Design the sliding outer column that carries a pot-centring arm and sets its height. Inside it is a fixed post, 40 mm square, whose closed top is 236 mm above a carriage. Measure everything from the top of that carriage. At the basic setting the arm, a 35 mm square tube, is welded to the column's side with its axis at 254 mm, and an M12 screw in a plate on the column's top bears on the post. From there the column must rise by 170 mm or sink by 25 mm, and be locked at any height by one M8 bolt from the side away from the arm. The arm's tip pushes horizontally with up to 220 N. It works among wet soil and leaves; 20 are needed a year.

Square tube of 50 × 50 × 4 mm has a 42 mm bore, so it slides on the 40 mm post with 1 mm a side and can't turn. A 3 mm wall would double that gap and let the arm tilt more.

It is 232 mm long. At the basic setting it runs from 40 to 272 mm above the carriage, which takes in the whole height of the 35 mm arm tube, and 196 mm of it overlaps the post. Raised by 170 mm, 26 mm still overlaps.

The locking bolt must grip even then, so its hole is only 12 mm above the foot. The wall is too thin for an M8 thread; the 10.5 mm hole takes the collar of a weld nut. S235 tube is sawn and drilled in a jig, then welded to the arm and the top plate. It must be ordered with its inside seam scarfed: a weld seam left about 1 mm proud would take up the gap to the post.

The part in FreeCAD (millimetres):

```python
"""Upright. Its origin is the middle of its foot, 40 above the carriage at the basic setting, and the arm goes on its +x side.

UPRIGHT_FOOT, UPRIGHT_TOP and UPRIGHT_SCREW_Z are heights above the floor, which is 730 below the top of the carriage.
"""

import FreeCAD as App
import Part
from FreeCAD import Vector

RIGHT = Vector(1, 0, 0)
WELD_NUT = {8: (14, 6.5, 10.5, 0.9), 10: (17, 8, 12.5, 1.15)}  # DIN 929: flats, height, the hole for its collar, and the collar's height
TUBE = 50
UPRIGHT_WALL = 4
UPRIGHT_FOOT = 770
UPRIGHT_TOP = 1002
UPRIGHT_SCREW_Z = 782


def rounded_bar(w, r, length):
    """Square bar along z with rounded corners."""
    bar = Part.makeBox(w, w, length, Vector(-w / 2, -w / 2, 0))
    return bar.makeFillet(r, [e for e in bar.Edges if e.BoundBox.ZLength > length / 2])


def box_tube(w, wall, length):
    """Cold-formed tube along z, EN 10219: the corners are twice the wall."""
    return rounded_bar(w, 2 * wall, length).cut(rounded_bar(w - 2 * wall, wall, length))


upright = box_tube(TUBE, UPRIGHT_WALL, UPRIGHT_TOP - UPRIGHT_FOOT)
hole = Part.makeCylinder(
    WELD_NUT[8][2] / 2,
    UPRIGHT_WALL + 2,
    Vector(-TUBE / 2 - 1, 0, UPRIGHT_SCREW_Z - UPRIGHT_FOOT),
    RIGHT,
)

result = upright.cut(hole)
Part.show(result)
```
